A countershaft passes a skate's drive from a splined gear to two roller gears, with up to 891 N m. From the outboard face of its larger bearing, and going inboard, there follow that bearing (50 × 90 × 20 mm), the gear's bore from 20 to 50 mm, a 5 mm spacer and a 30 × 62 × 16 mm bearing. All of these must be clamped together on the shaft. The gear has a full-depth involute spline of 46 teeth, module 1. The roller gears lie 3 to 43 mm outboard of the same face, with 35 teeth of module 3, profile shift −0.5, and axes 89.25 mm from the shaft's. They turn once for 35/24 turns of the shaft. The finished shaft enters from inboard through an 85 mm opening; 400 are needed yearly.

The ratio asks for 24 teeth, and the 89.25 mm centre distance then gives a profile shift of +0.75. The pinion measures 82.5 mm over its tips and passes the 85 mm opening, so I cut it in one piece with the shaft. Teeth and spline are hobbed in 16MnCr5 and case-hardened, and the two bearing journals are ground.

If one roller takes all the torque, the tooth force is about 26 kN, 33 mm beyond the large bearing's centre. The small bearing, 53 mm from the large one, holds against it with 26 × 33/53 = 16 kN. That alone bends the weakest section, the 43 mm neck beside the large journal, at 16,000 × 43.5/7,800 = 89 MPa. The splined gear's own tooth force, 15.5 kN on 49 teeth of module 2.5, can raise the small bearing's load to 24 kN and the neck's bending to 98 MPa. The torque adds 891,000/15,600 = 57 MPa of shear. Together that is √(98² + 3 × 57²) = 139 MPa, and the core yields only above 400 MPa. A 58 mm collar between journal and pinion is the shoulder that everything is clamped against.

The spline is 16 mm long. Next to it the shaft narrows to 43 mm, so the hob can run out. The shaft's end lies 0.5 mm inside the small bearing's face, the spline starts 0.5 mm short of the spacer, and the large journal ends 0.5 mm short of the gear. The M8 screw in the end therefore clamps the rings and gear, not the shaft itself. The large journal is 19.5 mm long for this reason. If it were 20 mm long, like its bearing, the bearing's ring might still be up to 0.12 mm narrower. The gear would then stop on the journal's end and leave that ring unclamped.

CAD program (build123d, mm):

```python
"""Countershaft. Own z points outboard from its inboard end; the large bearing's outboard face is at z = 70.5.

The transfer gear is the one on the spline.
"""

from collections import namedtuple
from math import acos, atan2, cos, hypot, pi, radians, sin, tan
from build123d import *

WALL_T = 20
LEAD_IN = 0.5
INNER_X = 182
BRACKET_X = 126
WALL_FACE, BRACKET_FACE = INNER_X + WALL_T, BRACKET_X + WALL_T
K5_GRIP = 0.012
Teeth = namedtuple("Teeth", "count module shift topping angle backlash", defaults=(0, 0, 20, 0.2))
PINION_TEETH = Teeth(24, 3, 0.75)
SHAFT_SPLINE = Teeth(46, 1, backlash=0.04)  # full-depth involute spline
GEAR_GAP = 1
GEAR_W = 40
HUB_R = 1
GEAR_X, TRANSFER_X = WALL_FACE + GEAR_GAP, BRACKET_FACE + GEAR_GAP
WALL_BEARING, BRACKET_BEARING = (50, 90, 20), (30, 62, 16)  # NJ210 and NJ206, their inner ribs toward the transfer gear
WALL_LIP = 2
SHAFT_SPACER_T = 5
SPACER_RECESS = 3
SHAFT_SPACER_X = TRANSFER_X + SPACER_RECESS - SHAFT_SPACER_T
WALL_BEARING_X, BRACKET_BEARING_X = WALL_FACE - WALL_LIP - WALL_BEARING[2], SHAFT_SPACER_X - BRACKET_BEARING[2]
END_THREAD = 24
END_PULL = 0.5  # end, spline and large journal stop this far short of washer, spacer and gear
SPLINE_L, NECK_D, NECK_R, COLLAR_D = 16, 43, 2, 58  # the hob runs out over the neck
SHAFT_X = BRACKET_BEARING_X + END_PULL
SPLINE_Z, JOURNAL_Z, SHOULDER_Z, PINION_Z = (x - SHAFT_X for x in (TRANSFER_X + SPACER_RECESS + END_PULL, WALL_BEARING_X + END_PULL, WALL_FACE - WALL_LIP, GEAR_X))
SHAFT_JOURNALS = [(BRACKET_BEARING[0] + K5_GRIP, 0, SPLINE_Z), (WALL_BEARING[0] + K5_GRIP, JOURNAL_Z, SHOULDER_Z)]


def disc(d, z0, z1, at=(0, 0), mode=Mode.ADD):
    """A cylinder along z, added to or cut from the piece that is being built."""
    with Locations((*at, (z0 + z1) / 2)):
        Cylinder(d / 2, abs(z1 - z0), mode=mode)


def bore(d, z0, z1, *places):
    for at in places or [(0, 0)]:
        disc(d, z0, z1, at, Mode.SUBTRACT)


def rims(part, d, *zs):
    """The round edges of diameter d at these heights."""
    return [e for e in part.edges().filter_by(GeomType.CIRCLE) if abs(2 * e.radius - d) < 1e-3 and any(abs(e.arc_center.Z - z) < 1e-3 for z in zs)]


def polar(r, angle):
    return r * cos(angle), r * sin(angle)


def tip_d(teeth):
    return teeth.module * (teeth.count + 2 + 2 * teeth.shift) - teeth.topping


def half_tooth(teeth, r):
    """The angle from the middle of a tooth to its involute flank at radius r."""
    pitch_r, slope = teeth.module * teeth.count / 2, radians(teeth.angle)
    involute = lambda radius: tan(angle := acos(pitch_r * cos(slope) / radius)) - angle
    return (teeth.module * (pi / 2 + 2 * teeth.shift * tan(slope)) - teeth.backlash) / (2 * pitch_r) + involute(pitch_r) - involute(r)


def gear_sketch(teeth, z):
    """Involute spur teeth, the first one on +x, with the root fillet that the rounded tip of the hob leaves."""
    module, slope, gap = teeth.module, radians(teeth.angle), pi / teeth.count
    pitch_r, tip_r, hob_r = module * teeth.count / 2, tip_d(teeth) / 2, module * {20: 0.2, 30: 0.08}[teeth.angle]
    sunk = (1.25 - teeth.shift) * module - hob_r
    land = (pi * module / 2 + teeth.backlash) / 2 - (1.25 * module - hob_r) * tan(slope) - hob_r / cos(slope)
    side = []
    for normal in (slope + (pi / 2 - slope) * share for share in (1, 0.7, 0.45, 0.28, 0.16, 0.07, 0)):
        x, y = sunk / tan(normal) + hob_r * cos(normal), pitch_r - sunk - hob_r * sin(normal)
        side.append((hypot(x, y), gap - atan2(x, y) - (land - sunk / tan(normal)) / pitch_r))
    (root_r, foot), form_r = side[0], side[-1][0]
    side += [(r, half_tooth(teeth, r)) for r in (form_r + (tip_r - form_r) * share for share in (0.1, 0.25, 0.45, 0.7, 1))]
    crest = side[-1][1]
    with BuildSketch(Plane.XY.offset(z)) as sketch:
        with BuildLine():
            for turn in (2 * gap * k for k in range(teeth.count)):
                for hand in (-1, 1):
                    Spline(*(polar(r, turn + hand * angle) for r, angle in side))
                RadiusArc(polar(tip_r, turn - crest), polar(tip_r, turn + crest), -tip_r)
                RadiusArc(polar(root_r, turn + foot), polar(root_r, turn + 2 * gap - foot), -root_r)
        make_face()
    return sketch.sketch


with BuildPart() as part:
    disc(NECK_D, SPLINE_Z, JOURNAL_Z)
    for d, start, end in SHAFT_JOURNALS:
        disc(d, start, end)
        chamfer(rims(part, d, start), LEAD_IN)
    fillet(rims(part, NECK_D, JOURNAL_Z), NECK_R)
    disc(COLLAR_D, SHOULDER_Z, PINION_Z)
    extrude(gear_sketch(SHAFT_SPLINE, SPLINE_Z), SPLINE_L)
    extrude(gear_sketch(PINION_TEETH, PINION_Z), GEAR_W)
    fillet(rims(part, COLLAR_D, PINION_Z), HUB_R)
    bore(8, 0, END_THREAD)

result = part.part
```
